Design the motor pinion of a small servo. It takes 1 N m from a Ø8 shaft with two flats 6.46 mm apart and drives a 50-tooth wheel, module 0.7, 25° pressure angle, at 25.55 mm centres.

It runs greased between two cheeks of an arm, 12.4 mm apart. Measured from the front cheek's inner face, the shaft's flats run from 1.5 to 9.7 mm and the wheel lies from 6.2 to 10.7 mm. A Ø8 bush stands 1.0 mm in from the front cheek, and a Ø10 bush 2.5 mm in from the rear one. A Ø42 gear turns 27.5 mm away, from 0.3 to 5.3 mm. Before the shaft is fitted, the pinion must stay in place in the arm. 1,500 a year are needed.

The centre distance leaves 2 × 25.55 / 0.7 − 50 = 23 teeth. They carry 1 N m / 8.05 mm = 124 N, which hardened 42CrMo4 takes easily at this width.

The teeth cover only the rear 6 mm. Teeth Ø17.5 would run into the neighbouring gear, so in its plane the pinion is a plain Ø11.5 hub that passes it by 0.8 mm. The hub is also smaller than the tooth roots, so the hob runs out freely over it.

A pocket in each end, Ø8.2 × 0.8 and Ø10.2 × 2.5, takes the bushes' ends with 0.1 mm all round. They trap the pinion in line for the shaft, with 0.4 mm of end play in total. The thinnest wall, at the front pocket, is 1.65 mm.

The blank is turned, the two-flat bore broached right through at 6.5 mm, then the teeth are hobbed and the piece hardened. The 0.04 mm of play lets the shaft slide in.

The model, in FreeCAD:

```python
"""Pinion. z = 0 is its rear end, 12.1 mm behind the front cheek's inner face, and z runs toward that cheek."""

import math
import FreeCAD as App
import Part
from FreeCAD import Vector


def polar(radius, angle):
    return Vector(radius * math.cos(math.radians(angle)), radius * math.sin(math.radians(angle)), 0)


def involute(angle):
    return math.tan(math.radians(angle)) - math.radians(angle)


LEAD_IN = 0.3
ROOT_R = 0.6  # at the hubs of hardened pieces
FLATS_BORE = 8
FLATS_WIDTH = 6.5
MODULE, PRESSURE_ANGLE, BACKLASH = 0.7, 25, 0.06
PINION_Z = 23
PINION_FACE = 6
PINION_HUB = 11.5
PINION_L = 11.8
BUSH_D = 8
PIVOT_BUSH_D = 10
FRONT_POCKET, FRONT_POCKET_DEPTH, REAR_POCKET, REAR_POCKET_DEPTH = BUSH_D + 0.2, 0.8, PIVOT_BUSH_D + 0.2, 2.5


def two_flats(diameter, width, length):
    slab = Part.makeBox(width, diameter + 1, length, Vector(-width / 2, -(diameter + 1) / 2, 0))
    return Part.makeCylinder(diameter / 2, length).common(slab)


def tip_diameter(teeth):
    return round(MODULE * (teeth + 2), 1)


def gear_outline(teeth):
    """Involute spur teeth, the first on +x."""
    pitch_r = MODULE * teeth / 2
    base_r, tip_r, root_r = pitch_r * math.cos(math.radians(PRESSURE_ANGLE)), tip_diameter(teeth) / 2, pitch_r - 1.25 * MODULE

    def half_tooth(r):
        flank = math.degrees(math.acos(min(base_r / r, 1)))
        return math.degrees((math.pi * MODULE / 2 - BACKLASH) / (2 * pitch_r) + involute(PRESSURE_ANGLE) - involute(flank))

    def spline(points):
        curve = Part.BSplineCurve()
        curve.interpolate(points)
        return curve.toShape()

    radii = [root_r + (tip_r - root_r) * k / 4 for k in range(5)]
    edges = []
    for k in range(teeth):
        middle, step = k * 360 / teeth, 360 / teeth
        rising = [polar(r, middle - half_tooth(r)) for r in radii]
        falling = [polar(r, middle + half_tooth(r)) for r in reversed(radii)]
        edges += [
            spline(rising),
            Part.Arc(rising[-1], polar(tip_r, middle), falling[0]).toShape(),
            spline(falling),
            Part.Arc(falling[-1], polar(root_r, middle + step / 2), polar(root_r, middle + step - half_tooth(root_r))).toShape(),
        ]
    return Part.Face(Part.Wire(edges))


def rims(part, z, *diameters):
    """The full circles of these diameters at height z."""
    return [
        e for e in part.Edges
        if isinstance(e.Curve, Part.Circle) and e.isClosed()
        and abs(e.Curve.Center.z - z) < 1e-3
        and any(abs(2 * e.Curve.Radius - d) < 1e-3 for d in diameters)
    ]


pinion = gear_outline(PINION_Z).extrude(Vector(0, 0, PINION_FACE))
pinion = pinion.fuse(Part.makeCylinder(PINION_HUB / 2, PINION_L)).removeSplitter()
pinion = pinion.cut(Part.makeCylinder(REAR_POCKET / 2, REAR_POCKET_DEPTH))
pinion = pinion.cut(Part.makeCylinder(FRONT_POCKET / 2, FRONT_POCKET_DEPTH, Vector(0, 0, PINION_L - FRONT_POCKET_DEPTH)))
pinion = pinion.makeFillet(ROOT_R, rims(pinion, PINION_FACE, PINION_HUB))
ends = rims(pinion, 0, REAR_POCKET) + rims(pinion, PINION_L, FRONT_POCKET, PINION_HUB)
pinion = pinion.makeChamfer(LEAD_IN, ends)
pinion = pinion.cut(two_flats(FLATS_BORE, FLATS_WIDTH, PINION_L))

result = pinion
Part.show(result)
```
